- The face with which a steel jaw pushes a layer of plastic crates straight. The crates must be able to slide along it while pressed, without being marked.
- Datum: on the face of the jaw's flat foot, midway between the two nuts; x across, z up, mm.
- Foot: flat from x −100 to 100 and z −39 to 43.
- Two M4 threads at x ±36, z 0, for countersunk screws 8 long. The jaw is 5 thick, and the screws must not come out behind it.
- Two nuts, 11 across and 4 high, stand on the foot at x ±76, z 0.
- Contact: the crates' outer rim, a band 3 high near z 28, across two neighbouring crates with 18 mm corner radii.
- Push: 362 N, at worst on one crate only.
- Up to 6 of thickness is free. Damp air; 80 a year, plus spares.

Crates have to slide on it, so the pad is acetal: slippery, hard enough, and not bothered by damp. It is laser cut from 5 mm sheet, then drilled, countersunk and chamfered, so a spare is quickly made.

At 190 × 70 mm it nearly fills the flat of the foot, and its upper edge covers the crates' rim band. With one crate touching over about 77 mm, the pressure is 362 / (77 × 3) = 1.6 MPa, far below what acetal takes.

The thickness follows from the nuts. They stand 4 mm high in 13 mm holes and so stay 1 mm behind the sliding face.

The screw heads are sunk 1 mm below the face, so they stay clear of the crates as the pad wears. An 8 mm screw then ends 9 mm from the face, 1 mm short of the jaw's back. The corners have a 5 mm radius. Square edges on the sliding face can score the rims that slide over them at the pad's ends, x ±95, so the face has a 0.5 mm chamfer all round.

CAD program (CadQuery, mm):

```python
"""Centring pad, lying flat: x across, y up from the brief's datum. The crates bear on z = 0, and the jaw's foot lies at z = 5."""

import cadquery as cq

CLEAR = {3: 3.4, 4: 4.5, 6: 6.6, 8: 9, 10: 11}
BAR_SCREW_X, BAR_SCREW_Z = 76, 373
CLINCH_D = 11
PAD_L, PAD_H, PAD_T, PAD_TOP = 190, 70, 5, 338  # bears on the crates, and lets them slide sideways; PAD_TOP and BAR_SCREW_Z count down from the jaw's top edge
PAD_SCREW_X = 36
PAD_SINK = 1
SUNK_HEAD = 9
BREAK = 0.5  # chamfer round the sliding face, so that its ends don't score the crates' rims

PAD_SCREWS = [(s * PAD_SCREW_X, 0) for s in (-1, 1)]


def pad_blank():
    return (
        cq.Workplane("XY")
        .box(PAD_L, PAD_H, PAD_T, centered=(True, True, False))
        .edges("|Z")
        .fillet(5)
    )


pad = (
    pad_blank()
    .faces("<Z")
    .chamfer(BREAK)
    .faces(">Z")
    .workplane(origin=(0, 0, 0))
    .pushPoints([(s * BAR_SCREW_X, PAD_TOP + PAD_H / 2 - BAR_SCREW_Z) for s in (-1, 1)])
    .hole(CLINCH_D + 2)
    .faces("<Z")
    .workplane(origin=(0, 0, 0))
    .pushPoints(PAD_SCREWS)
    .cskHole(CLEAR[4], SUNK_HEAD + 2 * PAD_SINK, 90)
)

result = pad
```
